Background: the conductor of a squirrel-cage rotor in a two-pole, 60 Hz pump motor. It has to fill the slots of a laminated core and join them at both ends.

- Core: 90 mm long, 20 mm bore, 55.3 mm outside when finished. It has 18 closed slots, from 18.5 to 27 mm radius, 2.4 mm wide inside and 5.2 mm outside, twisted 15° from end to end.
- Load: 2.65 N m, with slip of no more than 8%.
- Beyond the core ends: the shaft has a 22 mm collar, the stator winding begins at 28.8 mm radius, and 25 mm of length is free at each end.
- The core is ground and the rotor balanced afterwards.
- The foundry cannot pour pure aluminium.
- 8,000 rotors a year.

Closed, twisted slots can only be filled with liquid metal, so the cage is cast right in the core. Pure aluminium would conduct better but can't be poured here. I use A356, which runs well into thin slots, by gravity in a steel die.

The bars take the slots' shape, 32 mm² each, so only the end rings are mine to choose. With 18 bars and two poles, a ring carries 1 / (2 sin 10°) = 2.9 times the current of a bar. I make the rings 12 mm high, between about 14 and 27 mm radius. That is some 155 mm², 4.8 times a bar, so the current is less dense in the ring than in a bar. The two rings still add some 28% to the bars' resistance: each bar has 7.2 mm of ring at either end, which counts 2 / (2 sin 10°)² = 16.6 times, so 16.6 × 7.2 / 155 = 0.77 against 90 / 32 = 2.8 for the bar. Lower rings would add more. I expect about 3,390 rpm, 6% slip, to be tested.

The rings clear the collar by 3 mm and the winding by 1.4 mm. Their sides are drafted and their outer edges rounded, so the die halves draw off along the shaft.

The model, in CadQuery:

```python
"""Rotor cage."""

import cadquery as cq

CORE_H = 90
BARS = 18
SKEW = 15
END_RING_H = 12


def rotor_bars():
    bar = (
        cq.Workplane("XY")
        .polyline([(18.5, -1.2), (27, -2.6), (27, 2.6), (18.5, 1.2)])
        .close()
        .twistExtrude(CORE_H, SKEW)
        .val()
    )
    return (
        cq.Workplane("XY")
        .polarArray(0, 0, 360, BARS)
        .eachpoint(lambda loc: bar.moved(loc))
    )


def end_rings():
    section = (
        cq.Sketch()
        .polygon([(14, 0), (14.5, -END_RING_H), (27, -END_RING_H), (27.4, 0), (14, 0)])
        .vertices("<Y")
        .fillet(1)
        .reset()
    )
    return (
        cq.Workplane("XZ")
        .placeSketch(section)
        .revolve(360, (0, 0, 0), (0, 1, 0))
        .mirror("XY", (0, 0, CORE_H / 2), union=True)
    )


result = end_rings().union(rotor_bars())
```
